We need a corner bracket to hold two 30 mm wide aluminium profiles at 90°. Each profile has an 8 mm slot along the middle of its face, which takes M5 slot nuts. The bracket sits in the inside corner and is the only thing that holds the joint.

The robot's table uses eight of them between rails and legs, and three between the front rail and the cross members, so 220 a year.

The hardest case is someone sliding the loaded machine along the bench. That takes about 200 N, or 50 N at each foot, 188 mm below the joint: 9.4 N m. The joint must stay square. Hands come near these corners when the table is moved, and a straight hex key has to reach every screw.

Holding the joint square under 9.4 N m sets the shape. A bare 5 mm angle, 30 mm wide, would take it all as bending in its corner: 9,400 / 125 mm³ = 75 MPa, and it would flex. A 4 mm slanted web closes the angle into a triangle, so each wall is held at both ends and the corner no longer takes it all.

The part is a 30 mm slice of a hollow 6063-T6 corner extrusion with 60 mm sides. Slicing stock needs no tooling of ours and gives 1 mm rounded corners along the profile.

One M5 screw holds each side, 28 mm from the corner, where it takes about 9.4 / 0.028 = 336 N. It pulls near the middle of the wall's 55 mm span and bends it with at most 336 × 55 / 4 = 4,620 N mm. Beside the 5.5 mm hole the wall has 24.5 × 5² / 6 = 102 mm³, so that is 45 MPa; 6063-T6 yields at about 170 MPa. The web would block the key, so an 11 mm hole through it faces each screw; the 8.5 mm head passes through as well. The pieces are tumbled, then anodised.

CAD program (CadQuery, mm):

```python
"""Gusset."""

import math
import cadquery as cq

GUSSET, GUSSET_W, GUSSET_WALL, GUSSET_WEB, GUSSET_HOLE, GUSSET_ACCESS = 60, 30, 5, 4, 28, 11
CLEAR = {2.5: 2.9, 3: 3.4, 4: 4.5, 5: 5.5, 8: 9}

GUSSET_SEATS = (
    cq.Workplane("ZX", origin=(GUSSET_HOLE, GUSSET_WALL, 0)),
    cq.Workplane("YZ", origin=(GUSSET_WALL, GUSSET_HOLE, 0)),
)

tip = GUSSET + GUSSET_WALL / 2 - GUSSET_WEB * math.sqrt(2) - GUSSET_WALL

gusset = (
    cq.Workplane("XY")
    .workplane(offset=-GUSSET_W / 2)
    .polyline([(0, 0), (GUSSET, 0), (GUSSET, GUSSET_WALL / 2), (GUSSET_WALL / 2, GUSSET), (0, GUSSET)])
    .close()
    .polyline([(GUSSET_WALL, GUSSET_WALL), (tip, GUSSET_WALL), (GUSSET_WALL, tip)])
    .close()
    .extrude(GUSSET_W)
    .edges("|Z")
    .fillet(1)
)

for seat in GUSSET_SEATS:
    gusset = gusset.cut(seat.circle(CLEAR[5] / 2).extrude(-GUSSET_WALL))
    gusset = gusset.cut(seat.workplane(offset=8).circle(GUSSET_ACCESS / 2).extrude(GUSSET))

result = gusset
```
